This panel closes the top of a dry control box, 140 mm wide, beside a chemical cabinet. Its two side walls, 10 mm polypropylene, stand flush with the box's outer faces and are welded to its underside; the back, also 10 mm, has its inner face 118 mm behind the panel's front edge and takes the panel's rear edge. A 5 mm cover lies in front on a gasket pressed to 2 mm, held at this end by two M4 × 16 screws, 47 mm to each side of the middle and 5 mm below the top face. The cover comes off at every service, so these threads must last. Splashes and vapour reach the outside at up to 40 °C. 40 boxes are built a year.

The neighbours are welded polypropylene, so this is the same, routed from 10 mm sheet.

Along both side edges the underside is cut back by 3 mm over a width of 10 mm. The side walls stand in these rebates, which set the box's width without a jig. The panel is 121 mm deep and enters the back by 3 mm.

The cover's screws need better threads than bare plastic if they are undone at every service. The front edge therefore gets two holes, 5.6 mm wide and 12 mm deep, for heat-set M4 inserts 8 mm long. At mid-thickness each has 2.2 mm of plastic above and below. A 16 mm screw passes 7 mm of cover and gasket and reaches 9 mm in: right through the insert, with 3 mm left before the hole's end.

The 5.6 mm is what common M4 inserts of this length want. Holes of 5 mm would be about 0.6 mm too narrow: the inserts would push molten plastic ahead of them and bulge the panel's faces. If the insert's maker gives another figure, the holes take that one.

The model, in build123d:

```python
"""Box top, drawn upside down: the outer face lies at z = 0, the underside at z = 10. y runs to the rear, from 22 at the front edge."""

from build123d import *

WALL = 10
DADO = 3
DADO_PLAY = 0.2
BOX_W = 140
BOX_FRONT = 15
BOX_BACK = 150
COVER_T = 5
COVER_GASKET_FITTED = 2
BOX_WALL_Y = BOX_FRONT + COVER_T + COVER_GASKET_FITTED
BOX_WALL_D = BOX_BACK - WALL + DADO - BOX_WALL_Y
BOX_CORNER_SEATS = [(s * (BOX_W - WALL + DADO_PLAY) / 2, BOX_WALL_Y + BOX_WALL_D / 2, WALL + DADO_PLAY, BOX_WALL_D + 2 * WALL)
                    for s in (-1, 1)]  # x, y, width and height; they run out at the panel's edges
COVER_SCREW_X = 47
INSERT_HOLE_D = 5.6  # for M4 heat-set inserts, 8 long
INSERT_HOLE_L = 12
UP = (Align.CENTER, Align.CENTER, Align.MIN)
CUT = Mode.SUBTRACT


def facing(x, y, z):
    """A place whose z points out of the cabinet's front and whose y points up."""
    return Location((x, y, z), (90, 0, 0))


def panel_seats(z, *seats):
    """The rebates and dados that take the edges of other panels, drawn at height z."""
    with BuildSketch(Plane.XY.offset(z)) as outline:
        for x, y, width, height in seats:
            with Locations((x, y)):
                Rectangle(width, height)
    return outline.sketch


with BuildPart() as top:
    with Locations((0, BOX_WALL_Y + BOX_WALL_D / 2)):
        Box(BOX_W, BOX_WALL_D, WALL, align=UP)
    extrude(panel_seats(WALL, *BOX_CORNER_SEATS), amount=-DADO, mode=CUT)
    with Locations(*[facing(s * COVER_SCREW_X, BOX_WALL_Y, WALL / 2) for s in (-1, 1)]):
        Hole(INSERT_HOLE_D / 2, INSERT_HOLE_L)

result = top.part
```
